Needed: a removable cover for the voltage test point of a 15 kV connector. While on, it must keep water out and tie the test electrode to earth.

From the collar's shoulder face, outwards along its axis:
- earthed rubber collar: neck 34 mm across from 0 to 3 mm, then a rib 36 mm across, sloping down at 20° to its end at 6 mm;
- electrode: flat face 23 mm across at 8 mm, to be touched near its centre only;
- a hot stick pulls the cover off by a hook up to 10 mm thick, at 36 to 218 N, and pushes it back on at the same place with about 100 N;
- room: 50 mm across, 60 mm long.

Outdoor use, sometimes submerged. 50,000 a year.

To earth the electrode the cover itself must conduct, and to snap on it must stretch, so it is one moulding in semiconducting EPDM.

The lip's bore is 33 mm. It squeezes the neck by 0.5 mm a side and has to stretch 1.5 mm a side, or 9%, over the rib; matching 20° ramps ease it on. The pull-off force is to be tested. A central post 11 mm across ends at 7.2 mm, so it presses on the electrode by 0.8 mm.

The shell is 42 mm across with a 2.5 mm wall, thin enough to strip off its core. Such a crown would sag under the stick, so twelve webs 2.2 mm thick carry the push out to the wall. They stop 1.2 mm short of the electrode. The pull ring is 7 mm thick, with a clear opening 16 mm wide and 14 mm deep, and reaches 43 mm out.

The model, in FreeCAD:

```python
"""Cap."""

from math import radians, sin, tan
import FreeCAD as App
import Part
from FreeCAD import Vector

WALL = 2.5  # thin enough to flex off its core
BOSS_X = 30
NECK_L = 3
NECK_R = 17
RIB_L = 3
SPOOL_L = 15.5
FLANGE_T = 2
CAP_L, CAP_R, CAP_BEVEL, CAP_END_R = 20.5, 21, 7, 16
RING_X, RING_R, RING_HOLE = 26.5, 16.5, 16
RING_T, CONTACT_R, POST_SQUEEZE = 7, 5.5, 0.8
WEBS, WEB_T, WEB_X = 12, 2.2, 9.2  # under the cap's crown
LIP_L, LIP_SQUEEZE, LIP_LEAD, RAMP = 2.7, 0.5, 2, tan(radians(20))  # rib and lip meet on ramps
COLLAR_X = BOSS_X + NECK_L + RIB_L
SPOOL_X = COLLAR_X + FLANGE_T - SPOOL_L
LIP_R = NECK_R - LIP_SQUEEZE
LIP_MOUTH_R = LIP_R + LIP_LEAD * RAMP


def outline(*corners):
    """A closed figure through corners: (u, v), or (u, v, fillet); the last corner is sharp."""
    points = [Vector(corner[0], 0, corner[1]) for corner in corners]
    edges = []
    end = points[-1]
    for i, corner in enumerate(corners):
        point = points[i]
        if len(corner) == 2:
            edges.append(Part.LineSegment(end, point).toShape())
            end = point
            continue
        radius = corner[2]
        back = (points[i - 1] - point).normalize()
        ahead = (points[i + 1] - point).normalize()
        half = back.getAngle(ahead) / 2
        start = point + back * (radius / tan(half))
        middle = point + (back + ahead).normalize() * (radius / sin(half) - radius)
        edges.append(Part.LineSegment(end, start).toShape())
        end = point + ahead * (radius / tan(half))
        edges.append(Part.Arc(start, middle, end).toShape())
    return Part.Face(Part.Wire(edges))


def spun(*corners):
    """A round body about the X axis, from the corners (along, radius) of its half section."""
    return outline(*corners).revolve(Vector(0, 0, 0), Vector(1, 0, 0), 360)


def slab(figure, thickness, edge):
    """A flat rubber feature astride the parting plane, with rounded rims."""
    body = figure.translated(Vector(0, -thickness / 2, 0)).extrude(Vector(0, thickness, 0))
    rims = [e for e in body.Edges if abs(abs(e.CenterOfMass.y) - thickness / 2) < 1e-4]
    return body.makeFillet(edge, rims)


def cap_room():
    """Deep webs carry the push on the ring to the lip, which snaps behind the collar's rib; the post presses on the electrode and earths it."""
    post_x, floor_x, inner_r = SPOOL_X + SPOOL_L - BOSS_X - POST_SQUEEZE, CAP_L - WALL, CAP_R - WALL
    room = spun((0, 0), (0, LIP_MOUTH_R), (LIP_LEAD, LIP_R), (LIP_L, LIP_R), (LIP_L, inner_r), (CAP_L - CAP_BEVEL - 1, inner_r, 2),
                (floor_x, CAP_END_R - 1.5, 2), (floor_x, CONTACT_R + 0.5, 1), (post_x, CONTACT_R, 1), (post_x, 0))
    # each bar makes two opposite webs
    bar = Part.makeBox(CAP_L, 2 * CAP_R, WEB_T, Vector(WEB_X, -CAP_R, -WEB_T / 2))
    for i in range(WEBS // 2):
        room = room.cut(bar.rotated(Vector(0, 0, 0), Vector(1, 0, 0), i * 360 / WEBS))
    return room


ring_start = CAP_L - CAP_BEVEL
low_start, low_end = Vector(ring_start, 0, -RING_R), Vector(RING_X, 0, -RING_R)
high_start, high_end = Vector(ring_start, 0, RING_R), Vector(RING_X, 0, RING_R)
rim = Part.Wire([
    Part.LineSegment(low_start, low_end).toShape(),
    Part.Arc(low_end, Vector(RING_X + RING_R, 0, 0), high_end).toShape(),
    Part.LineSegment(high_end, high_start).toShape(),
    Part.LineSegment(high_start, low_start).toShape(),
])
hole = Part.Wire(Part.Circle(Vector(RING_X, 0, 0), Vector(0, 1, 0), RING_HOLE / 2).toShape())
ring = Part.Face(rim).cut(Part.Face(hole)).Faces[0]

cap = spun((0, 0), (0, CAP_R, 1.5), (CAP_L - CAP_BEVEL, CAP_R, 5), (CAP_L, CAP_END_R, 3), (CAP_L, 0))
cap = cap.fuse(slab(ring, RING_T, 1.5)).removeSplitter()
cap = cap.cut(cap_room()).removeSplitter()

result = cap
Part.show(result)
```
